In an external-rotor fan motor, this piece joins the deep-drawn steel rotor cup to its shaft. Measured along the shaft from the face of the front bearing, the cup's 2 mm floor lies from 11.5 to 13.5 mm, with a 15 mm hole in a flat 23 mm across, and the shaft is 7.99 mm thick up to 3.5 mm and 8.03 mm from there to 13.5 mm. A preload spring, 9.9 mm inside and 12.3 mm outside, needs 8 mm of length between this piece and the bearing's 12.5 mm inner ring to push with 23 N; the rotor, under 1 kg at 2,600 rpm, may move back 0.5 mm before it stops on that ring, and 50,000 are made a year for room air.

The cup's floor is only 2 mm thick, too short a seat to keep a shaft square. The bush lengthens the seat to nearly 10 mm, where its 8 mm bore grips the 8.03 mm shaft. 

A 14.9 mm neck enters the cup's hole, and a flange 18 mm across and 3.5 mm thick lies against the floor inside, where it is projection welded. A plain face would spread the current over 78 mm² and wouldn't weld this way, so the flange's face toward the floor has three ridges, each 4 mm long, 1.2 mm wide and 0.6 mm high, curved along a 16.5 mm circle. Their crests, 0.4 mm wide, gather the current on 5 mm², and the ridges melt down as the flange is pressed to the floor. The bore is drilled and reamed after welding, so the weld cannot pull it out of line.

Toward the bearing, the flange's face leaves the spring its 8 mm. A 9.7 mm sleeve centres the spring with 0.1 mm of play a side and ends 0.5 mm from the inner ring, so it is also the rotor's stop.

C10C steel heads and welds well. Turned from 18 mm bar, over half the metal outside the bore would be cut away, so I head the bush from wire. It is zinc plated together with the cup.

The model, in CadQuery:

```python
"""Rotor bush. Its sleeve centres the spring, and lands on the front inner ring when the rotor is pushed back.

z runs along the shaft from the middle of the fan wheel; the front bearing's face is at z = 27.5.
"""

import cadquery as cq

CUP_T = 2
CUP_TOP = 41
SHAFT_D = 8
BUSH_D, BUSH_NECK, BUSH_FOOT, SLEEVE_D, END_FLOAT = 18, 15, 35.5, 9.7, 0.5
RIDGE_AT, RIDGE_ARC, RIDGE_W, RIDGE_CREST, RIDGE_H = 8.25, 28, 1.2, 0.4, 0.6  # radius, degrees, then the section
BEARING_W = 7
FRONT_SEAT = 20.5
STATOR_TOP = FRONT_SEAT + BEARING_W

neck, seat, stop = BUSH_NECK / 2 - 0.05, CUP_TOP - CUP_T, STATOR_TOP + END_FLOAT

# flange
result = (
    cq.Workplane("XY", origin=(0, 0, BUSH_FOOT))
    .circle(BUSH_D / 2)
    .extrude(seat - BUSH_FOOT)
    .edges("<Z")
    .fillet(0.5)
)

# neck
result = (
    result.faces(">Z")
    .workplane()
    .circle(neck)
    .extrude(CUP_TOP - seat)
    .edges(">Z")
    .fillet(0.3)
)

# sleeve, with a small fillet at its root
result = (
    result.faces("<Z")
    .workplane()
    .circle(SLEEVE_D / 2)
    .extrude(BUSH_FOOT - stop)
    .edges(
        cq.selectors.BoxSelector(
            (-SLEEVE_D / 2 - 0.1, -SLEEVE_D / 2 - 0.1, BUSH_FOOT - 0.1),
            (SLEEVE_D / 2 + 0.1, SLEEVE_D / 2 + 0.1, BUSH_FOOT + 0.1),
            boundingbox=True,
        )
    )
    .fillet(0.2)
)

# weld ridges, as headed; they melt down against the cup's floor
ridge = (
    cq.Workplane("XZ")
    .polyline(
        [
            (RIDGE_AT - RIDGE_W / 2, seat),
            (RIDGE_AT + RIDGE_W / 2, seat),
            (RIDGE_AT + RIDGE_CREST / 2, seat + RIDGE_H),
            (RIDGE_AT - RIDGE_CREST / 2, seat + RIDGE_H),
        ]
    )
    .close()
    .revolve(RIDGE_ARC, (0, 0, 0), (0, 1, 0))
)
for turn in (0, 120, 240):
    result = result.union(ridge.rotate((0, 0, 0), (0, 0, 1), turn))

# shaft bore
result = result.faces("<Z").workplane().hole(SHAFT_D)
```
